Joins a drone's landing leg to the frame's bottom plate. Datum: where the leg's axis meets the plate's underside, x outboard.

The leg is a 20 mm thin-walled tube that leans 21 degrees outboard on its way down. Its top end lies 18 mm along the axis from the datum. Two M4 bolts come through the plate at x = -11 and +7, reach 10 mm below it and are drawn to 3 kN. Round each, a 5.5 mm pilot stands 2 mm below the plate. The plate ends at x = 12.7. Lower down, the part passes a notch 29 mm wide in a plastic shell.

In a hard landing the foot is pushed up with 480 N, 149 mm outboard of the datum. Legs are replaced in the yard, so the tube must come out with hand tools. Wet with spray; 1600 a year.

The landing tips the socket about the plate's edge with 480 N x 136 mm = 65 N m. Even if the inboard bolt took it alone, 23.7 mm from that edge, it would see 2.8 kN, inside its 3 kN preload. A heel reaches 19 mm inboard of the leg's axis to put metal round that bolt.

The body is milled from 6061 bar, and the sloping top face is cut last in tilted soft jaws. Both M4 threads are square to that face, under 5.6 mm counterbores that fit the pilots.

The leg enters a 20.15 mm bore, 25 mm deep, in a 25 mm barrel. A 1.5 mm slit and two M3 pinch screws close it. The slit is wide enough that an undersized tube is gripped before the lugs meet. At 25 mm across, the barrel has 2 mm to spare on each side in the notch.

The model, in CadQuery:

```python
"""Leg socket. The origin lies on the leg's axis, in the face that bears on the bottom plate. z runs up the leg, so that this face slopes by SPLAY."""

import cadquery as cq

SEAT_PLAY = 0.15  # of a clamp's bore before it is drawn shut; drawn tube runs up to 0.1 over
M3_CLEAR = 3.4
M4_CORE = 3.3
LEAD_IN = 0.4
LEG_D = 20
SPLAY = 21
SOCKET_D, SOCKET_FLOOR, SOCKET_MOUTH = 25, 18, 43  # depths along the leg, below the bottom plate
SOCKET_HEEL, SOCKET_HEEL_DEPTH, SOCKET_HEEL_R = 19, 11, 6
SOCKET_LUG_CUT = (19.5, 14)  # outboard of and below the origin, in the frame's axes, where the lug clears the belly shell
SOCKET_BOLTS, SOCKET_TAP, SOCKET_DRILL = (-11, 7), 11, 12.5
SOCKET_PINCH, SOCKET_BLEND = (29, 38), 7.5
LEG_LUG, LEG_LUG_HALF, LEG_PINCH_X = 19, 5, 15.5
SLIT_SAW_D = 40
SPOT_D = 6.2
SOCKET_SLIT = 1.5  # the lugs must not meet before a thin tube is gripped
SOCKET_SLIT_END = 30  # where the saw's centre stops
LEG_SAW_X = LEG_D / 2 - 2 + SLIT_SAW_D / 2
PILOT_HOLE = 5.6
PILOT_DEPTH = 2.5


def turned(*outline):
    """A solid of revolution about z, from (radius, z) corners."""
    return cq.Workplane("XZ").polyline(outline).close().revolve(360, (0, 0), (0, 1))


def tapped(d, core, thread, depth):
    return turned((0, 0), (d / 2, 0), (d / 2, -thread), (core / 2, -thread), (core / 2, -depth), (0, -depth - 0.3 * core))


def seat(d, depth):
    """A flat-bottomed bore from z = 0 downward, with its lead-in."""
    return turned((0, 0), (d / 2 + LEAD_IN, 0), (d / 2, -LEAD_IN), (d / 2, -depth), (0, -depth))


def clamp(d, reach, half, blend, bottom, top):
    """A clamp ring along z, with the pinch lug toward +x."""
    plane = cq.Workplane("XY", origin=(0, 0, bottom))
    lug = plane.box(reach, 2 * half, top - bottom, centered=(False, True, False))
    return plane.circle(d / 2).extrude(top - bottom).union(lug).edges("|Z").edges("<X").fillet(blend)


def pinch_hole(half):
    """Along z through a lug: spot face, clearance above the slit, M3 below it."""
    return turned((0, half + 10), (SPOT_D / 2, half + 10), (SPOT_D / 2, half), (M3_CLEAR / 2, half), (M3_CLEAR / 2, 0), (1.5, 0), (1.5, -half - 10), (0, -half - 10))


def level(body):
    """Turns a body into the frame's own axes, seen from a leg."""
    return body.rotate((0, 0, 0), (0, 1, 0), SPLAY)


heel = (
    cq.Workplane("XY")
    .box(SOCKET_HEEL, SOCKET_D, 2 * SOCKET_HEEL_DEPTH)
    .translate((-SOCKET_HEEL / 2, 0, 0))
    .edges("|Z and <X")
    .fillet(SOCKET_HEEL_R)
)
above_plate = cq.Workplane("XY").box(100, 100, 50, centered=(True, True, False))
lug_cut = (
    cq.Workplane("XY")
    .box(SOCKET_D, SOCKET_D, SOCKET_D, centered=(False, True, False))
    .translate((SOCKET_LUG_CUT[0], 0, -SOCKET_LUG_CUT[1]))
)
bore = (
    seat(LEG_D + SEAT_PLAY, SOCKET_MOUTH - SOCKET_FLOOR)
    .rotate((0, 0, 0), (1, 0, 0), 180)
    .translate((0, 0, -SOCKET_MOUTH))
)
slit = (
    cq.Workplane("XZ")
    .center(LEG_SAW_X, -SOCKET_MOUTH)
    .slot2D(2 * (SOCKET_MOUTH - SOCKET_SLIT_END) + SLIT_SAW_D, SLIT_SAW_D, 90)
    .extrude(SOCKET_SLIT / 2, both=True)
)

socket = (
    clamp(SOCKET_D, LEG_LUG, LEG_LUG_HALF, SOCKET_BLEND, -SOCKET_MOUTH, SOCKET_HEEL_DEPTH)
    .union(heel)
    .cut(level(above_plate))
    .cut(level(lug_cut))
    .cut(bore)
    .cut(slit)
)
for depth in SOCKET_PINCH:
    socket = socket.cut(pinch_hole(LEG_LUG_HALF).rotate((0, 0, 0), (1, 0, 0), 90).translate((LEG_PINCH_X, 0, -depth)))
for x in SOCKET_BOLTS:
    pilot = cq.Workplane("XY").circle(PILOT_HOLE / 2).extrude(-PILOT_DEPTH)
    socket = socket.cut(level(tapped(4, M4_CORE, SOCKET_TAP, SOCKET_DRILL).translate((x, 0, 0))))
    socket = socket.cut(level(pilot.translate((x, 0, 0))))

result = socket
```
